The thumb pushes and turns a pipette's stainless plunger rod through this part, which passes on a hurried 40 N push and a setting torque of about 30 N mm. The rod ends in a knurled round 3 mm across, chamfered to 2.4 mm, whose tip stands 19.2 mm above the handle's top face and travels 15 mm down; round the rod, that face has a pocket 1.8 mm deep, 9.6 mm wide at its floor and 11.2 mm at its mouth, and the ejector button alongside leaves a round of 25.7 mm. A separate cap must snap into the top, with a 24.6 mm rim and a 21.9 mm spigot 1.5 mm long, hollow to 19.6 mm, that carries a 22.8 mm bead about 1 mm below the rim; 5,000 are needed a year, and they are steamed at 121 °C and wiped with 70% ethanol.

The thumb needs a wide face, while the rod is only 3 mm thick. At 25 mm across, the setting torque takes 30 / 12.5 = 2.4 N at the rim.

I mould it in PP, which bears steam and ethanol. A blind 2.92 mm hole presses on the knurl. It is 5.5 mm deep, and at the bottom of the stroke the hub dips into the handle's pocket and stays 0.5 mm above its floor. The rod's end bears on 2 mm of solid plastic: 40 N on 4.5 mm² is 9 MPa, which PP carries.

The top is hollow to keep the sections thin. Its mouth is 22 mm across and widens to 22.9 mm below a short lip, which holds the cap's bead. That undercut is 4% of the diameter, so the soft PP strips off the mould's core without slides. A 6.4 mm post rises to rim height in the middle, so a hard push on the cap lands straight over the rod.

CAD program (CadQuery, mm):

```python
"""Knob, upright: z = 0 is the hub's lower end, 13.7 mm above the handle's top face while the plunger is up.
ROD_TOP, KNOB and KNOB_TOP are heights from the handle's foot, 109.3 mm below that face."""

import cadquery as cq

ROD_D = 3
ROD_TOP = 128.5
KNOB, KNOB_D, KNOB_TOP = 123, 25, 130.5


def turned(*points):
    """A body of revolution about z from (radius, height) corners."""
    return cq.Workplane("XZ").polyline(points).close().revolve(360, (0, 0, 0), (0, 1, 0))


def make_knob():
    r, top, hole = KNOB_D / 2, KNOB_TOP - KNOB, ROD_D / 2 - 0.04
    return turned((hole, 0), (3.8, 0), (4.5, 0.8), (4.7, 3), (6.5, 4), (r - 1.2, 4.4), (r - 0.05, 5.4), (r, top), (r - 1.5, top), (r - 1.5, top - 0.3),
                  (r - 1.05, top - 0.85), (r - 1.15, 5.9), (3.3, 5.6), (3.2, top), (0, top), (0, ROD_TOP - KNOB), (hole, ROD_TOP - KNOB))


result = make_knob()
```
